- Holds up the front left of a nativity stable's roof and keeps the front frame from racking sideways.
- Datum: x = 0 at the middle of the floor's straight back edge, right positive; heights from the floor.
- Floor: mortise 17.2 wide by 12.2 front to back, 10.5 deep, centred at x −179.5. One 3 mm screw rises through its middle, to 16 mm above the tenon's end.
- Rafter: lies against the post's rear face. Its top edge passes x −36 at height 300 and falls 22° to the left; it is 32 deep, measured vertically. Screws of 3 mm come through it at (−179.5, 226) and (−128, 246.8) and reach 9 into the post.
- Roof planks lie on the line of the rafter's top edge; nothing may stand above it.
- Keep clear for figures: right of x −160 up to 130 high, and right of x −140 up to 180 high.
- Foot moment 3.2 Nm, front to back.
- The front face is on show. Smallest cutter 3 mm.
- 300 a year, for dry rooms.

One upright with a single lap on the rafter would resist racking only through a small glue patch. I make the post a Y, so that it meets the rafter at two places about 55 mm apart and closes a triangle. The upright is 25 mm wide. The brace is 20 mm wide and leaves it at 144 mm height, leaning 26° inward, which keeps it out of the figures' space.

It is routed from 12 mm plywood, because in solid wood either the upright or the brace would have slanting grain. Both tops are cut to the 22° roof line. The fork keeps a 1.6 mm radius for the 3 mm cutter, and the knee is eased to 20 mm.

The foot is a tenon 17 x 12 x 10 mm with 4 mm shoulders. Its relieved root, 13.8 mm wide, sees 3,200 / 331 = 10 MPa. The lap pilots stop at 9.5 mm, so the front face stays whole. The foot's pilot is drilled in a jig.

The part in FreeCAD (millimetres):

```python
"""Left post, lying on its rear face (z = 0): y is the height from the floor."""

import FreeCAD as App
import Part
from FreeCAD import Vector
from math import radians, sin, tan

LEFT, RIGHT = -1, 1
FRAME_T = 12  # set to the measured sheet for each batch; the mortises follow it
RIDGE_X, RIDGE_H = -36, 300
SLOPE = {LEFT: 22, RIGHT: 14.5}
RAFTER_DROP = 32
POST_OUTER, KNEE_H, KNEE_R, BRACE_LEAN = 192, 144, 20, 26
POST_W = {LEFT: 25, RIGHT: 28}
BRACE_W = {LEFT: 20, RIGHT: 23}
CORNER_R = 1.6  # the fork and the tenon's flanks keep the radius of a 3 mm cutter
TENON_L = 10
TENON_SHOULDER = 4
PILOT_D = 2.1
FOOT_PILOT_DEPTH = 16.5
LAP_PILOT_DEPTH = 9.5
POST_X = {side: side * (POST_OUTER - w / 2) for side, w in POST_W.items()}
POST_TENON_W = {side: w - 2 * TENON_SHOULDER for side, w in POST_W.items()}


def roof_h(x):
    """Height of the rafter's top edge."""
    return RIDGE_H - abs(x - RIDGE_X) * tan(radians(SLOPE[LEFT if x < RIDGE_X else RIGHT]))


def brace_point(side, across, drop=0):
    """Where a line along the brace, so far across from its lower edge, meets the roof line less drop."""
    x, h = side * (POST_OUTER - POST_W[side]), KNEE_H + across / sin(radians(BRACE_LEAN))
    lean = tan(radians(BRACE_LEAN))
    rise = (roof_h(x) - drop - h) / (1 - lean * tan(radians(SLOPE[side])))
    return x - side * rise * lean, h + rise


def lap_screws(side):
    """The middles of a post's two laps on the rafter."""
    x, drop = POST_X[side], RAFTER_DROP / 2
    return [(x, roof_h(x) - drop), brace_point(side, BRACE_W[side] / 2, drop)]


def fillet_upright(shape, x, y, radius):
    """Round the edge that stands at x, y through the sheet."""
    middle = Vector(x, y, FRAME_T / 2)
    return shape.makeFillet(radius, [e for e in shape.Edges if e.CenterOfMass.isEqual(middle, 1e-4)])


side = LEFT

outer, inner = side * POST_OUTER, side * (POST_OUTER - POST_W[side])
fork_h = KNEE_H + BRACE_W[side] / sin(radians(BRACE_LEAN))
tenon_outer = POST_X[side] + side * POST_TENON_W[side] / 2
tenon_inner = POST_X[side] - side * POST_TENON_W[side] / 2

outline = Part.makePolygon([
    Vector(tenon_outer, 0, 0),
    Vector(outer, 0, 0),
    Vector(outer, roof_h(outer), 0),
    Vector(inner, roof_h(inner), 0),
    Vector(inner, fork_h, 0),
    Vector(*brace_point(side, BRACE_W[side])),
    Vector(*brace_point(side, 0)),
    Vector(inner, KNEE_H, 0),
    Vector(inner, 0, 0),
    Vector(tenon_inner, 0, 0),
])
# The tenon hangs below the shoulders; the cutter's radius is let into its flanks, so that the shoulders close.
inner_relief = Part.Arc(
    Vector(tenon_inner, 0, 0),
    Vector(tenon_inner + side * CORNER_R, -CORNER_R, 0),
    Vector(tenon_inner, -2 * CORNER_R, 0),
).toShape()
tenon = Part.makePolygon([
    Vector(tenon_inner, -2 * CORNER_R, 0),
    Vector(tenon_inner, -TENON_L, 0),
    Vector(tenon_outer, -TENON_L, 0),
    Vector(tenon_outer, -2 * CORNER_R, 0),
])
outer_relief = Part.Arc(
    Vector(tenon_outer, -2 * CORNER_R, 0),
    Vector(tenon_outer - side * CORNER_R, -CORNER_R, 0),
    Vector(tenon_outer, 0, 0),
).toShape()

profile = Part.Wire(outline.Edges + [inner_relief] + tenon.Edges + [outer_relief])
post = Part.Face(profile).extrude(Vector(0, 0, FRAME_T))
post = fillet_upright(post, inner, fork_h, CORNER_R)
post = fillet_upright(post, inner, KNEE_H, KNEE_R)

foot_pilot = Part.makeCylinder(
    PILOT_D / 2, FOOT_PILOT_DEPTH, Vector(POST_X[side], -TENON_L, FRAME_T / 2), Vector(0, 1, 0)
)
lap_pilots = [
    Part.makeCylinder(PILOT_D / 2, LAP_PILOT_DEPTH, Vector(x, y, 0))
    for x, y in lap_screws(side)
]

result = post.cut([foot_pilot] + lap_pilots)
Part.show(result)
```
